- Closes the spur gears' grease room on the outside of a robot's wrist; comes off for service.
- Datum: the upper gear's axis, and the casting's milled face.
- Pocket to cover: the outline round two circles, radius 52 on the axis and radius 34 at 78 mm below.
- Casting's face round it: radius 75 and 49 about the same centres.
- Threads M4, 10 deep: five at radius 60 from the upper axis (-10, 45, 90, 135, 190°), four at radius 40 from the lower (0, -60, -120, 180°).
- A 1 mm rubber gasket lies between. Shaft ends stop 2.5 mm inside the casting's face.
- The wrist swings among cartons, so nothing may catch. IP65.
- 400 a year.

The shafts end inside the casting, so the cover can be flat within and needs no hollow. Its outline runs round radii of 68 and 46, which laps the pocket by 16 and 12 mm and stays inside the casting's edge.

Thickness comes from the screws: their heads should lie level, so 4 mm is sunk for an M4 head and 4 mm stays under it. That makes 8 mm plate, which is also stiff enough to press the gasket across the longest gap between screws, 70 mm.

With counterbores and an edge to break all round, milling does everything, and no casting pattern is needed. The material is 6061-T6, tumbled and powder coated. The outer edge has a 1.2 mm chamfer, so a carton slides off it. M4x12 screws reach about 7 mm into the casting.

The model, in CadQuery:

```python
"""Gear cover. The origin is on the upper gear's axis, in the cover's inner face, which the gasket holds off the casting's milled face; z points outward."""

import math
import cadquery as cq


def polar(r, angle, centre=(0, 0)):
    return centre[0] + r * math.cos(math.radians(angle)), centre[1] + r * math.sin(math.radians(angle))


CLEAR = {3: 3.4, 4: 4.5, 5: 5.5, 6: 6.6, 8: 9, 10: 11, 12: 13.5, 16: 17.5}
SPUR_MODULE, UPPER_TEETH, LOWER_TEETH = 1.5, 64, 40
CROSS_DROP = SPUR_MODULE * (UPPER_TEETH + LOWER_TEETH) / 2
UPPER_RADIUS, LOWER_RADIUS = 68, 46
COVER_SPOTS = [polar(60, a) for a in (-10, 45, 90, 135, 190)] + [polar(40, a, (0, -CROSS_DROP)) for a in (0, -60, -120, 180)]
GEAR_COVER_THICK, GEAR_COVER_EDGE = 8, 1.2

# The straight sides touch both end arcs at this angle below the x axis
tilt = math.degrees(math.asin((UPPER_RADIUS - LOWER_RADIUS) / CROSS_DROP))

cover = (
    cq.Workplane("XY")
    .moveTo(*polar(UPPER_RADIUS, -tilt))
    .threePointArc((0, UPPER_RADIUS), polar(UPPER_RADIUS, 180 + tilt))
    .lineTo(*polar(LOWER_RADIUS, 180 + tilt, (0, -CROSS_DROP)))
    .threePointArc((0, -CROSS_DROP - LOWER_RADIUS), polar(LOWER_RADIUS, -tilt, (0, -CROSS_DROP)))
    .close()
    .extrude(GEAR_COVER_THICK)
    .faces(">Z")
    .edges()
    .chamfer(GEAR_COVER_EDGE)
    .faces(">Z")
    .workplane(origin=(0, 0, GEAR_COVER_THICK))
    .pushPoints(COVER_SPOTS)
    .cboreHole(CLEAR[4], 7.5, 4)
)

result = cover
```
